Three leads go down the hollow shaft of a robot joint that turns a full turn either way, and this part holds them still above the shaft's end, so that the twist stays below it. Measured from the shaft's axis, it stands on two M3 hexagon pillars at 44 mm radius, at +60° and -60°, whose tops are 3 mm above the shaft's end; it carries a slit rubber grip made for a 16 mm hole, with a body 5 mm long. The leads rise from live 48 V plugs 28 mm out at 0°, spread over 17 mm, and need a free way to the axis; a tug of 20 N may come along the axis, and 600 are needed a year.

Live plugs lie close by, so I want an insulator, and a flat part in acetal can be laser cut from 5 mm sheet with no tool. Two arms run from the pillars to a hub 26 mm across, which leaves 5 mm of wall round the 16 mm hole. The arms form a V, and the sector at 0° between them stays open for the leads.

Each arm is 8 mm wide. A 20 N tug puts 10 N on each, 44 mm from its screw: 440 N·mm on the 4.6 mm left beside the 3.4 mm hole, or 23 MPa, which acetal stands. A tug toward the shaft sets the sheet's thickness. In 4 mm sheet the grip's body would come 1 mm through and, at rest, stay 2 mm above the turning shaft; without help from the hub, an arm of 2800 MPa acetal would bend by 10 × 44³ / (3 × 2800 × 42.7) = 2.4 mm, so the grip could rub. In 5 mm sheet the arms bend by 10 × 44³ / (3 × 2800 × 83.3) = 1.2 mm at most, and the grip's body ends flush with the sheet, 3 mm above the shaft at rest and at least 1.8 mm under the tug.

The part in build123d (millimetres):

```python
"""Arm cable retainer."""

from dataclasses import dataclass
from functools import cache
from math import cos, radians, sin
from build123d import *

CLEARANCE = {2: 2.4, 3: 3.4, 4: 4.5, 5: 5.5, 6: 6.6, 8: 9, 10: 11, 12: 13.5}
STAR_THICK = 1.5
STAR_PLAY = 0.05
MOTOR_RING = 2.5
TUBE_RELIEF, TUBE_STEP = 0.15, 0.5
LEAD_ANGLE = 210
PIN_BACK = 0.7
PIN_PROUD = 0.3
READ_HEAD, READ_GAP = 2, 0.7
PILLAR_ANGLES = (60, 300, 180)
RETAINER_THICK = 5  # keeps a tugged lead grip off the turning shaft


@dataclass(frozen=True)
class Core:
    """Radii of the shaft line, brake and electronics, which the large and medium joints share"""
    tube: float
    tube_bore: float
    shaft_bore: float
    shaft_end: float
    shaft_press: float
    journal: float
    rotor_seat: float
    seal: float
    bearing: float
    steady_width: float
    inner_seal: float  # its seat in the rotor shaft; in a wrist the sealed steady bearing alone shuts the bore
    star_root: float
    star_tip: float
    solenoid: tuple  # width, length, height
    solenoid_ear: tuple  # x, thread
    pin_guide: tuple  # width, length, height; a wrist's pin runs in its solenoid alone
    brake_screws: tuple  # into the rear flange: x, y, thread, length
    brake_pin: float
    brake_stroke: float
    friction_disc: float
    clutch_spring: float  # fitted height
    circlip: float
    circlip_land: float
    motor_plug: tuple
    phase_pins: tuple  # pitch, diameter, distance from the axis
    heat_block: tuple  # length, width
    heat_screws: tuple  # x, y, length
    motor_ring: float
    output_ring: float
    lead_circle: float
    lead_notch: float
    pillar_circle: float
    pillar: float
    board: float
    top_plug: float
    wires: tuple  # diameters: a power core, the bus cable, a phase lead

    edge_plug = property(lambda c: c.board - 6)
    brake_plug = property(lambda c: (0, c.board - 4.5))
    root = property(lambda c: c.tube + TUBE_STEP)
    tail = property(lambda c: c.tube - TUBE_RELIEF - TUBE_STEP)
    star_seat = property(lambda c: c.shaft_end - STAR_PLAY)
    heat_y = property(lambda c: -c.star_tip - 1.5 - c.heat_block[1] / 2)
    notch = property(lambda c: (LEAD_ANGLE, c.lead_circle, c.lead_notch))
    brake_front = property(lambda c: c.star_tip + PIN_BACK + PIN_PROUD)
    solenoid_front = property(lambda c: c.brake_front + (c.pin_guide[1] if c.pin_guide else 0))
    # Heights above the rear flange
    ring_lift = property(lambda c: c.pillar - READ_HEAD - READ_GAP - MOTOR_RING)
    circlip_lift = property(lambda c: c.ring_lift - c.circlip_land - c.circlip)
    star_lift = property(lambda c: c.circlip_lift - c.clutch_spring - c.friction_disc - STAR_THICK)
    pin_lift = property(lambda c: c.star_lift + STAR_THICK / 2)


BIG_CORE = Core(tube=10, tube_bore=8, shaft_bore=12, shaft_end=16, shaft_press=0.03, journal=17.5, rotor_seat=20, seal=21, bearing=23.5, steady_width=7, inner_seal=13,
                star_root=24, star_tip=30, solenoid=(20, 15, 13), solenoid_ear=(14, 3), pin_guide=(35, 10, 14), brake_screws=(8.5, 36, 4, 20), brake_pin=4, brake_stroke=5,
                friction_disc=1.5, clutch_spring=1.3, circlip=1.2, circlip_land=2.5, motor_plug=(25, 8, 9), phase_pins=(9, 2.8, 35),
                heat_block=(36, 16), heat_screws=(6, -36, 16), motor_ring=22, output_ring=17, lead_circle=36.5, lead_notch=10, pillar_circle=44, pillar=17, board=50, top_plug=28, wires=(3.6, 3, 3.2))


def polar(r, angle, z=0):
    return r * cos(radians(angle)), r * sin(radians(angle)), z


@cache
def make_cable_retainer(c):
    with BuildPart() as part:
        with BuildSketch():
            Circle(c.tube + 3)
            for a in PILLAR_ANGLES[:2]:
                with Locations(polar(c.pillar_circle / 2, a)):
                    SlotCenterToCenter(c.pillar_circle, 8, rotation=a)
                with Locations(polar(c.pillar_circle, a)):
                    Circle(CLEARANCE[3] / 2, mode=Mode.SUBTRACT)
            Circle(c.tube_bore, mode=Mode.SUBTRACT)
        extrude(amount=RETAINER_THICK)
    return part.part


result = make_cable_retainer(BIG_CORE)
```
